Job: strengthen a jack's 5 mm S355 side plate, on its inner face, round the lift arm's pivot.

All positions are from the pivot's axis. The pivot shaft's end is 24.8 mm in diameter, in a 25 mm hole, and loads each side with 57 kN, mostly forward. It bears up to 0.4 mm short of the plate's outer face. A stud with a 23.8 mm collar stands 26 mm ahead and 22 mm below; the collar must seat on the plate itself. A link swings past on that stud, 8 mm inside the plate.

The plate's upper edge drops steeply ahead of the pivot, then runs forward about 23 mm below the axis. A panel raised toward the plate's outside lies below, its upper edge about 37 mm under the axis. Bending in the plate is 3.7 kN·m at the pivot and falls evenly to zero 288 mm ahead, with the upper edge compressed.

Yearly need: 100,000, left and right together.

Two things set the thickness. On the plate alone the shaft would bear over 4.6 mm, with about 500 MPa; the passing link allows less than 8 mm more. At 6 mm the bearing length is 10.6 mm, the pressure 215 MPa, and the link clears by 2 mm.

The material is S355, like the plate, so it welds readily. The outline surrounds both holes, then narrows to a strip between the panel and the plate's upper edge. Below the stud it laps the panel's edge by about 4 mm, and clears it because the panel rises outward. The strip stiffens the compressed edge and stops 160 mm ahead, where less than half the bending is left. A large radius joins the two parts without a sharp corner.

The stud's hole is 24 mm, so the collar passes through to the plate. It is pierced before blanking, and 9.5 mm of metal remains between it and the pivot's hole, well over one thickness. The pivot's hole is drilled with the plate after welding.

CAD program (FreeCAD, mm):

```python
"""Front doubler. The pivot's axis is 106 mm above the origin; x points forward and y up."""

import FreeCAD as App
import Part
from FreeCAD import Vector

PIVOT = (0, 106)
STUD = (26, 84)
STUD_COLLAR = 24
PIVOT_END = 25
FRONT_DOUBLER_T = 6
FRONT_DOUBLER = [(-21, 126.5, 18), (12, 126.5, 6), (46, 80, 95), (160, 77.5, 3), (160, 69, 3), (20, 64, 20), (-21, 94, 20)]


def outline(corners, t):
    """A plate of thickness t through corners (x, y, radius)."""
    points = [Vector(x, y, 0) for x, y, radius in corners]
    plate = Part.Face(Part.makePolygon(points + points[:1])).extrude(Vector(0, 0, t))
    for x, y, radius in corners:
        middle = Vector(x, y, t / 2)
        edge = min(plate.Edges, key=lambda e: e.CenterOfMass.distanceToPoint(middle))
        plate = plate.makeFillet(radius, [edge])
    return plate


def doubler(corners, t, *holes):
    piece = outline(corners, t)
    for (x, y), d in holes:
        piece = piece.cut(Part.makeCylinder(d / 2, t, Vector(x, y, 0)))
    return piece


result = doubler(FRONT_DOUBLER, FRONT_DOUBLER_T, (PIVOT, PIVOT_END), (STUD, STUD_COLLAR))
Part.show(result)
```
